- Drives the folding hinge of an inspection robot, from a servo to an internal gear. No lubrication: the cells are dusty.
- Heights from the servo's face.
- Servo horn: top at 2 mm, 20.5 mm across, eight M2 threads on a 16 mm circle, central boss 7.9 mm across up to 4 mm.
- Internal gear: nylon, module 1.5, 35 teeth, 20° pressure angle, teeth from 2 to 17 mm; its axis lies 12.75 mm from the servo's.
- A fixed steel pin, 7.94 mm across, comes down from above to 4.7 mm and steadies the far end. The arm that holds it crosses at 17.2 mm.
- Torque: 3.8 N m at stall, 0.8 N m in normal work.
- Twenty a year.

Running dry against nylon and on a steel pin points to acetal. Twenty a year is bar work: turn, drill and hob.

A centre distance of 12.75 mm with a 35-tooth ring of module 1.5 gives 18 teeth. I make the gear 12.2 mm wide. With 2 mm screw heads on top, that leaves 1 mm under the pin's arm.

Stall torque is 3.8 N m at 13.5 mm radius, 280 N on the teeth. With a form factor of 0.31 the root sees 280 / (12.2 x 1.5 x 0.31) = 49 MPa. Acetal stands that for a moment, and normal work is a fifth of it.

An 8 mm bore right through sits on the horn's boss at one end and runs on the pin at the other. All eight horn threads are used. The teeth are 0.1 mm thin for backlash.

CAD program (CadQuery, mm):

```python
"""Hinge pinion. z = 0 is its end on the horn, 2 mm above the servo's face."""

import math
import cadquery as cq

CLEAR = {2: 2.2, 2.5: 2.9, 3: 3.4, 4: 4.5}
XM430 = dict(pcd=16, screw=2)
HINGE_GEARS = dict(module=1.5, pinion=18, ring=35, width=12.2)  # under 2 : 1, so that the servo turns less than once from stop to stop
PRESSURE_ANGLE, PINION_BORE = 20, 8
PINION_BACKLASH = 0.1


def polar(r, angle):
    return r * math.cos(math.radians(angle)), r * math.sin(math.radians(angle))


def gear_profile(module, teeth, tip, root, thinner):
    """Involute teeth, the first on +x. tip and root count in modules from the pitch circle."""
    pitch_r = module * teeth / 2
    base_r = pitch_r * math.cos(math.radians(PRESSURE_ANGLE))
    tip_r, root_r = pitch_r + tip * module, pitch_r - root * module

    def involute(r):
        angle = math.acos(min(base_r / r, 1))
        return math.tan(angle) - angle

    def half(r):
        return math.degrees((math.pi * module / 2 - thinner) / (2 * pitch_r) + involute(pitch_r) - involute(r))

    flank = [base_r, (base_r + tip_r) / 2, tip_r]
    profile = cq.Workplane("XY").moveTo(*polar(root_r, -half(base_r)))
    for k in range(teeth):
        turn, following = 360 * k / teeth, 360 * (k + 1) / teeth
        rise = [polar(r, turn - half(r)) for r in flank]
        fall = [polar(r, turn + half(r)) for r in reversed(flank)]
        profile = (
            profile.lineTo(*rise[0])
            .threePointArc(rise[1], rise[2])
            .lineTo(*fall[0])
            .threePointArc(fall[1], fall[2])
            .lineTo(*polar(root_r, turn + half(base_r)))
            .lineTo(*polar(root_r, following - half(base_r)))
        )
    return profile.close()


gears = HINGE_GEARS
servo = XM430

result = (
    gear_profile(gears["module"], gears["pinion"], 1, 1.25, PINION_BACKLASH)
    .extrude(gears["width"])
    .faces(">Z")
    .workplane(origin=(0, 0, 0))
    .hole(PINION_BORE)
    .polarArray(servo["pcd"] / 2, 45, 360, 8)
    .hole(CLEAR[servo["screw"]])
)
```
